RJ45 jack body for keystone panels: 1,000,000 a year, flame class V-0. Take y forwards from the rear, z up from the tray's underside, in mm. The 14.5 x 16 face is at y 27.6. Panel openings are 14.6 to 14.8 by 19.3 to 19.5, gripped between 8 and 9.8 behind the face, and released by hand. Plugs follow IEC 60603-7 and pull 75 N. From the rear slide in a 1.0 board at z 2.0, 13.6 wide to y 14.8, 9.4 to y 21.9, and a block 15.4 long, 14.1 wide to z 5.2, 13.1 to z 6.9, 0.9 wider over its rear 0.7, with a brim 15.7 wide from z 7.45 and barbs 0.45 proud, 2.0 long, at y 3.5 and 7.5. Cables pull it with 50 N. Eight springs, 0.45 wide at 1.02 pitch, rise rearwards from y 26.2 at 24 degrees to z 9. Their carrier stands on the board, 9.0 wide, from y 15.6 to 20.6 and up to z 4.8. Wires are punched in from above, y 1.9 to 11.9.

The panel and plug need a springy, tough plastic, so this is PC V0, injection moulded along the plug's axis. The rear is an open tray, because the wires are punched from above. Its rails overhang the block by 0.4 mm a side, and 2.2 mm notches through them take the barbs. The notches lie across the mould's pull, so a slide from each side forms them. Ledges at z 2.0 carry the board's edges.

A 1.3 mm ramp hooks over the opening. Below, an arm 1.7 mm thick and 13.7 mm long to its barb rises 0.78 mm to leave a 19.3 mm opening, at 1.5 × 1.7 × 0.78 / 13.7² = 1.1% strain. Two ribs limit its travel.

The comb's slots are 0.6 mm wide, 0.075 mm clear of each spring's side. A rear window lets the mould's core form the plug's catch. Two feet, level with the barb, run from y 2.9 to 13. The terminals at y 1.9 lie behind them, so the nose must be held down there.

CAD program (CadQuery, mm):

```python
"""Housing."""

import cadquery as cq
from math import cos, radians, tan

DRAFT = 0.5
SLOPE = tan(radians(DRAFT))
SHUT_OFF = 3  # the lean of edges along which the mould's halves shut on each other
LEAN = tan(radians(SHUT_OFF))
MITRE = tan(radians(45 / 2))  # how far a corner between a flat and a 45 degree face slides per inset
PLAY = 0.1
WALL = 1.1  # floor, roofs and ribs: polycarbonate needs 1.0 to fill after draft
WIDTH = 16.5
OVERALL_H = 22.0
LENGTH, CORNER_R, EDGE_R = 27.6, 0.6, 0.3
NOSE_W, NOSE_H, NOSE_R = 14.5, 16.0, 0.4
CATCH_Y, SHOULDER_Y, HEAD_Y = LENGTH - 8, LENGTH - 9.8, LENGTH - 12.1
PARTING_Y = 2.9
NOSE_Z = (SHOULDER_Y - PARTING_Y) * SLOPE
TOP = NOSE_Z + NOSE_H
RAMP_W, RAMP_H, RAMP_LAND, RAMP_L = 7.7, 1.3, 0.5, 2.6
SEAM_W, SEAM_DEPTH = 9.6, 0.12
FOOT_Z, FOOT_W, FOOT_GAP = -3.95, 1.4, 10.6
FOOT_END = 13.0  # the feet run on under the front terminals
LATCH_W, LATCH_T, LATCH_Z = 8.8, 1.7, -3.3  # with the nose it spans a keystone opening of 19.3 to 19.5
LATCH_ROOT, LATCH_TIP, LATCH_R = 5.9, 22.5, 0.6
LATCH_TRAVEL, LATCH_STOP_X, LATCH_STOP_W = 0.9, 3.3, 1.5  # two ribs stop the latch 0.3 after its barb is free
ROOM_W, FLOOR_Z, RAIL_Z, TRAY_TOP = 15.2, WALL, 5.4, 7.35
RAIL_GAP, RAIL_CHAMFER = 14.2, 0.55
REBATE_L, LINING = 0.8, 0.45  # ahead of their rear rim the tray's sides are a full wall thick
WINDOW_W, WINDOW_TOP = 12.5, 14.95
MARK_D, MARK_X, MARK_Z, MARK_DEPTH = 1.4, 2.4, 12.0, 0.1
COMB_W, COMB_TOP = 0.6, 9.75
COMB_DEPTH = 0.8
TOOTH_L, TOOTH_Z, TOOTH_LEAD = 0.45, 5.9, 0.3  # the front teeth reach below the beams' whole stroke
WALL_Y = HEAD_Y + COMB_DEPTH + WALL
LEDGE_GAP, SHELF_GAP, SHELF_Y = 12.0, 8.2, 20.4  # ledges and shelves carry the board
BARB_YS = (3.5, 7.5)
BARB_L = 2.0
PITCH = 1.02
PLUG_W, PLUG_H, PLUG_Z, LEAD_IN = 11.9, 6.8, 5.3, 0.4
KEY_W, KEY_Z, KEY_TOP, TAB_W = 6.3, 9.3, 13.65, 4.06  # slots for the plug's nose and latch
PLUG_CATCH_Y, PLUG_STOP_Y, KEY_Y, STOP_GAP = LENGTH - 2.4, LENGTH - 8.6, LENGTH - 10.7, 8.8  # 6.2 for the plug's body and 8.3 for its nose
WINDOW_Z = KEY_TOP + (PLUG_CATCH_Y - PLUG_STOP_Y) * SLOPE - (PLUG_CATCH_Y - HEAD_Y) * LEAN
BAY_W, BAY_TOP, BAY_END, BAY_R = 10.4, 5.85, LENGTH - WALL, 1.5  # room for board, carrier and hairpins
BRIM_TOP = 8.65
BOARD_T = 1.0
BOARD_Z = 2.0
BOARD_REAR = WALL + 2 * PLAY
BOARD_FRONT = 21.9
CONTACT_T = 0.45
BEND_R = 2.5 * CONTACT_T
LONG_Y = 16.6
SHORT_Y = 18.9
HAIRPIN_Y = 24.9
HAIRPIN_Z = 2.9
BEAM_ANGLE = 24
PINS = {n: ((n - 4.5) * PITCH, SHORT_Y if n % 2 else LONG_Y) for n in range(1, 9)}


def across(y):
    """The workplane across the jack at y, facing the nose."""
    return cq.Workplane(cq.Plane(origin=(0, y, 0), xDir=(-1, 0, 0), normal=(0, 1, 0)))


def symmetric(*half):
    """Sketches an outline from its right half, given from the bottom up."""
    return cq.Sketch().polygon([*half, *[(-u, v) for u, v in reversed(half)], half[0]])


def band(width, low, high, radius=0, corners=None):
    """The section of a centred block that reaches from low to high, as a function of its inset."""
    def section(inset):
        side = width / 2 - inset
        sketch = symmetric((side, low + inset), (side, high - inset))
        return sketch.vertices(corners).fillet(radius - inset) if radius else sketch
    return section


def tray(lining):
    """The section of the tray and of all above it, as a function of its inset."""
    def section(inset):
        side, rail = ROOM_W / 2 - lining - inset, RAIL_GAP / 2 - lining
        return symmetric(
            (side, FLOOR_Z + inset), (side, RAIL_Z - inset), (rail - inset, RAIL_Z - inset),
            (rail - inset, TRAY_TOP - RAIL_CHAMFER + MITRE * inset),
            (rail + RAIL_CHAMFER - MITRE * inset, TRAY_TOP + inset),
            (WIDTH, TRAY_TOP + inset), (WIDTH, OVERALL_H),
        ).vertices("<Y").fillet(NOSE_R - inset)
    return section


def seam(inset):
    """The section of the seam behind the ramp."""
    return symmetric((SEAM_W / 2 - SEAM_DEPTH - MITRE * inset, TOP - SEAM_DEPTH + inset),
                     (SEAM_W / 2 + 1 - (1 + MITRE) * inset, TOP + 1))


def drafted(section, y, length, draft=DRAFT):
    """Runs a section along the jack from y, narrowing it by the draft."""
    far = section(abs(length) * tan(radians(draft))).moved(cq.Location((0, 0, length)))
    return across(y).placeSketch(section(0), far).loft()


def side_view(width, *outline):
    """Extrudes an outline in y and z to a centred solid."""
    return cq.Workplane("YZ", origin=(-width / 2, 0, 0)).polyline(outline).close().extrude(width)


def beam_top(y):
    """The height of a contact's upper face at y."""
    return HAIRPIN_Z + (BEND_R + CONTACT_T / 2) / cos(radians(BEAM_ANGLE)) + (HAIRPIN_Y - y) * tan(radians(BEAM_ANGLE))


def bay_room():
    """Under the plug: sides and roof lean, the floor curves up round the hairpins, and two shelves carry the board."""
    lean = (BAY_END - HEAD_Y) * LEAN
    room = (
        side_view(2 * BAY_W, (HEAD_Y, FLOOR_Z + HEAD_Y * SLOPE), (BAY_END, FLOOR_Z + BAY_END * SLOPE),
                  (BAY_END, BAY_TOP - lean), (HEAD_Y, BAY_TOP))
        .edges(cq.selectors.NearestToPointSelector((0, BAY_END, FLOOR_Z)))
        .fillet(BAY_R)
    )
    plan = cq.Workplane("XY").placeSketch(symmetric((BAY_W / 2, HEAD_Y), (BAY_W / 2 - lean, BAY_END))).extrude(TOP)
    shelves = side_view(2 * BAY_W, (SHELF_Y - BOARD_T, FLOOR_Z), (BAY_END, FLOOR_Z), (BAY_END, BOARD_Z),
                        (SHELF_Y, BOARD_Z - (BAY_END - SHELF_Y) * SLOPE))
    gap = drafted(band(SHELF_GAP + 2 * (BOARD_FRONT - HEAD_Y) * SLOPE, 0, BAY_TOP), HEAD_Y, BAY_END - HEAD_Y)
    return room.intersect(plan).cut(shelves.cut(gap))


def window_room():
    """From the rear wall to the plug's catch. Its floor leans, since its core shuts on the plug's."""
    length = PLUG_CATCH_Y - HEAD_Y
    above = side_view(2 * WIDTH, (HEAD_Y, WINDOW_Z), (PLUG_CATCH_Y, WINDOW_Z + length * LEAN),
                      (PLUG_CATCH_Y, OVERALL_H), (HEAD_Y, OVERALL_H))
    return drafted(band(WINDOW_W, WINDOW_Z - PLAY, WINDOW_TOP), HEAD_Y, length).intersect(above)


def comb_room():
    """What the core leaves of the comb: a slot for each beam and its tip, with a lead-in at the front teeth and at the rear ones."""
    bottom, heel = HEAD_Y + COMB_DEPTH, PLUG_STOP_Y - TOOTH_L - TOOTH_LEAD
    rear = beam_top(bottom)
    room = side_view(STOP_GAP, (HEAD_Y, PLUG_Z), (PLUG_STOP_Y, PLUG_Z), (PLUG_STOP_Y, TOOTH_Z), (PLUG_STOP_Y - TOOTH_L, TOOTH_Z),
                     (heel, beam_top(heel)), (bottom, rear), (HEAD_Y, rear))
    slot = (
        side_view(COMB_W, (HEAD_Y, TOOTH_Z), (PLUG_STOP_Y, TOOTH_Z), (PLUG_STOP_Y, beam_top(PLUG_STOP_Y)), (bottom, rear),
                  (bottom, COMB_TOP), (HEAD_Y, COMB_TOP))
        .edges(cq.selectors.NearestToPointSelector((0, bottom, rear)))
        .fillet(BEND_R)
    )
    for low, end in ((TOOTH_Z, PLUG_STOP_Y), (rear, bottom)):
        lead = symmetric((COMB_W / 2 + PLAY, low), (COMB_W / 2, low + TOOTH_LEAD))
        slot = slot.union(across(HEAD_Y).placeSketch(lead).extrude(end - HEAD_Y))
    for x, _ in PINS.values():
        room = room.union(slot.translate((x, 0, 0)))
    return room


def panel_latch():
    """The housing's spring arm, rooted between the feet."""
    fall = (CATCH_Y - LATCH_ROOT) * SLOPE
    back = LATCH_Z + LATCH_T
    latch = (
        side_view(2 * FOOT_GAP, (PARTING_Y, FLOOR_Z / 2), (PARTING_Y, LATCH_Z / 2), (LATCH_ROOT, LATCH_Z + fall), (CATCH_Y, LATCH_Z),
                  (CATCH_Y, FOOT_Z), (CATCH_Y + RAMP_LAND, FOOT_Z), (LATCH_TIP, back - RAMP_LAND),
                  (LATCH_TIP, back - (LATCH_TIP - CATCH_Y) * SLOPE), (LATCH_ROOT, back + fall), (LATCH_ROOT, FLOOR_Z / 2))
        .edges(cq.selectors.NearestToPointSelector((0, LATCH_ROOT, back + fall)))
        .fillet(LATCH_R)
    )
    root = FOOT_GAP / 2 + PLAY
    plan = symmetric((root, 0), (root, LATCH_ROOT), (LATCH_W / 2, LATCH_ROOT), (LATCH_W / 2 - (LENGTH - LATCH_ROOT) * LEAN, LENGTH))
    return latch.intersect(cq.Workplane("XY", origin=(0, 0, -NOSE_H)).placeSketch(plan).extrude(2 * NOSE_H))


# Body and nose, drafted away from the parting
body = band(WIDTH, 0, TOP + NOSE_Z, CORNER_R)
housing = (
    drafted(body, PARTING_Y, SHOULDER_Y - PARTING_Y)
    .union(drafted(body, PARTING_Y, -PARTING_Y))
    .faces(">Y").edges().fillet(NOSE_R)
)
nose = band(NOSE_W, NOSE_Z, TOP, NOSE_R)
housing = (
    housing.union(drafted(nose, SHOULDER_Y, LENGTH - SHOULDER_Y))
    .union(drafted(nose, SHOULDER_Y, -WALL, -DRAFT))
    .faces(">Y").edges().fillet(EDGE_R)
)

# Tray with rails, rebate, ledges and snap notches, and the bay under the plug
for lining, length in ((LINING, HEAD_Y), (0, REBATE_L)):
    housing = housing.cut(drafted(tray(lining), 0, length))
ledges = (
    cq.Workplane("XY", origin=(0, 0, BOARD_Z))
    .polyline([(LEDGE_GAP / 2 + HEAD_Y * SLOPE, BOARD_REAR), (ROOM_W / 2, BOARD_REAR), (ROOM_W / 2, HEAD_Y), (LEDGE_GAP / 2, HEAD_Y)])
    .close()
    .extrude(FLOOR_Z / 2 - BOARD_Z)
    .mirror("YZ", union=True)
)
notch_low = RAIL_Z - 2 * PLAY
notches = (
    cq.Workplane("YZ", origin=(-WIDTH, 0, 0))
    .pushPoints([(y + BARB_L / 2, (notch_low + BRIM_TOP) / 2) for y in BARB_YS])
    .rect(BARB_L + 2 * PLAY, BRIM_TOP - notch_low)
    .extrude(2 * WIDTH)
)
housing = housing.union(ledges).cut(notches).cut(bay_room())

# RJ45 cavity: each step widens toward the face, and the mouth has a lead-in
roof = PLUG_Z + PLUG_H
for start, width, low, high in ((PLUG_STOP_Y, PLUG_W, PLUG_Z, roof), (WALL_Y, STOP_GAP, beam_top(WALL_Y) + WALL, roof),
                                (KEY_Y, KEY_W, KEY_Z, KEY_TOP), (PLUG_CATCH_Y, TAB_W, KEY_Z, WINDOW_TOP - PLAY)):
    rise = (PLUG_STOP_Y - start) * SLOPE
    housing = housing.cut(drafted(band(width, low + rise, high - rise), start, LENGTH - start, -DRAFT))
for width, low, high in ((PLUG_W, PLUG_Z, roof), (KEY_W, KEY_Z, KEY_TOP)):
    housing = housing.cut(drafted(band(width, low, high), LENGTH - LEAD_IN, 2 * LEAD_IN, -45))

# Rear wall: core window to the plug's catch, comb, ejector marks, seam behind the ramp
marks = across(HEAD_Y).pushPoints([(-MARK_X, MARK_Z), (MARK_X, MARK_Z)]).circle(MARK_D / 2).extrude(MARK_DEPTH)
housing = (
    housing.cut(window_room())
    .cut(comb_room())
    .cut(marks)
    .cut(drafted(seam, HEAD_Y, CATCH_Y - HEAD_Y))
)

# Fixed ramp, panel latch with its stop ribs, and feet
ramp = side_view(RAMP_W, (CATCH_Y, TOP - PLAY), (CATCH_Y + RAMP_L, TOP - PLAY), (CATCH_Y + RAMP_LAND, TOP + RAMP_H), (CATCH_Y, TOP + RAMP_H))
housing = housing.union(ramp).union(panel_latch())
rib = drafted(band(LATCH_STOP_W, LATCH_Z + LATCH_T + LATCH_TRAVEL, FLOOR_Z / 2), SHOULDER_Y, LATCH_ROOT - SHOULDER_Y, -DRAFT)
foot = band(FOOT_W, FOOT_Z, FLOOR_Z / 2, EDGE_R, "<Y")
foot_rear = across(LATCH_ROOT).placeSketch(foot(0)).extrude(PARTING_Y - LATCH_ROOT)
foot_front = drafted(foot, LATCH_ROOT, FOOT_END - LATCH_ROOT)
for hand in (-1, 1):
    foot_x = hand * (FOOT_GAP + FOOT_W) / 2
    housing = (
        housing.union(rib.translate((hand * LATCH_STOP_X, 0, 0)))
        .union(foot_rear.translate((foot_x, 0, 0)))
        .union(foot_front.translate((foot_x, 0, 0)))
    )

result = housing
```
